This is the upper or lower skin of a plush monster's stuffed foot, which has three round toes. The foot is stitched across its heel to the belly; the middle of that seam lies 14 mm above the floor. Above the seam the belly leans out over the foot, about 32 degrees from upright. From there the foot slopes down at 18 degrees, and its middle toe should rest on the floor. Children will pull it with up to 90 N. Two skins make a foot and two feet a toy, so 120,000 are needed a year, and the buyer wants as few different patterns as possible.

One pattern for all four places is the aim, so the half is symmetrical about the middle toe. It then serves left and right, and turned over it becomes the sole.

The toes end in balls of 7.5 mm radius. The middle one is centred 21 mm from the heel seam: 14 - 21 x sin 18 = 7.5 mm, so it just touches the floor. The outer toes lie 15 mm to each side, 1.5 mm clear of the floor, and make the foot 45 mm wide. Toward the heel the toes widen to 9 mm radius and merge, which gives a broad edge to stitch to the belly.

The cloth is short plush, cut flat, then sewn and stuffed to shape. Creases of 2 mm radius part the toes, and the allowances are turned inward round them. If they reached to the toes' centre lines, they would be 7.5 mm wide at the tips and up to 8.4 mm along the foot's sides, and would bunch inside such small toes. So they are trimmed to 4 mm all round before the foot is turned and stuffed, which leaves each toe's tip open 2 x (7.5 - 4) = 7 mm wide.

The model, in CadQuery:

```python
"""Foot half. Upper and sole are cut alike, sewn round the toes with their allowances turned in, and stitched to the belly across the heel.
Drawn level, as an upper, from the middle of the heel's seam: the toes point to -Y, and the seam round them lies at Z = 0. On the toy the foot slopes down at 18 degrees."""

import math
import cadquery as cq

CLOTH_T = 0.45
SEAM, SMALL_SEAM = 6, 4  # the toy's usual seam allowance, and the smaller one to which a foot's is trimmed
TOE_R, HEEL_R, TOE_CREASE = 7.5, 9, 2
TOES = (((0, -21), (0, 4)), ((15, -16), (5, 4)))  # middle and outer toe: centre of its ball, and where it ends behind the heel
HEEL_SLOPE = 75  # the upper's heel lies against the belly; the sole's stands off it below the seam


def toe(ball, heel, less):
    """The upper half of a toe: a ball that widens back to the heel."""
    way = cq.Vector(heel) - cq.Vector(ball)
    lean = (TOE_R - HEEL_R) / way.Length
    side = cq.Vector(lean, math.sqrt(1 - lean ** 2))
    end = cq.Vector(way.Length, 0) + side * (HEEL_R - less)
    r = TOE_R - less
    return (
        cq.Workplane(cq.Plane(cq.Vector(ball), way, (0, 0, 1)))
        .moveTo(-r, 0)
        .threePointArc((side + cq.Vector(-1, 0)).normalized() * r, side * r)
        .lineTo(end.x, end.y)
        .lineTo(end.x, 0)
        .close()
        .revolve(180, (0, 0, 0), (1, 0, 0))
    )


def paw(less):
    """Half of a foot, above its seam: three toes, with a soft crease between them."""
    middle, outer = (toe(*ends, less) for ends in TOES)
    slope = math.radians(HEEL_SLOPE)
    low, high, front = less, 20, -40

    def back(z):
        return -(less + z * math.cos(slope)) / math.sin(slope)

    room = (
        cq.Workplane("YZ")
        .polyline([(front, low), (back(low), low), (back(high), high), (front, high)])
        .close()
        .extrude(40, both=True)
    )
    half = middle.union(outer).union(outer.mirror("YZ")).intersect(room)
    return (
        half.edges()
        .filter(
            lambda edge: edge.geomType() == "BSPLINE"
            and edge.positionAt(0.5).z > TOE_R / 2
            and edge.positionAt(0.5).y < -SEAM
        )
        .fillet(TOE_CREASE + less)
    )


def foot_core(top, depth):
    """What the allowances leave open between a foot's halves. It follows the seam round toes, creases and heel, the smaller allowance inside it."""
    (middle, _), (outer, heel) = (map(cq.Vector, ends) for ends in TOES)
    up, apart, room, reach = cq.Vector(0, 0, 1), outer - middle, TOE_R - SMALL_SEAM, TOE_R + TOE_CREASE
    crease = (middle + outer) * 0.5 + apart.cross(up).normalized() * math.sqrt(reach ** 2 - (apart.Length / 2) ** 2)  # centre of the crease's round, which touches both balls
    side = (heel - outer).cross(up).normalized()
    flank = outer + side * room
    end = heel + side * (HEEL_R - SMALL_SEAM)
    corner = flank + (end - flank) * ((-SMALL_SEAM - flank.y) / (end.y - flank.y))
    tip = cq.Vector(0, -1)
    to_crease = (crease - middle).normalized()
    return (
        cq.Workplane("XY")
        .workplane(offset=top)
        .moveTo(middle.x, middle.y - room)
        .threePointArc(middle + (tip + to_crease).normalized() * room, middle + to_crease * room)
        .tangentArcPoint(outer + (crease - outer) * (room / reach), relative=False)
        .tangentArcPoint(flank, relative=False)
        .lineTo(corner.x, corner.y)
        .lineTo(0, corner.y)
        .mirrorY()
        .extrude(-depth)
    )


result = paw(0).cut(paw(CLOTH_T)).cut(foot_core(2 * CLOTH_T, SEAM))
```
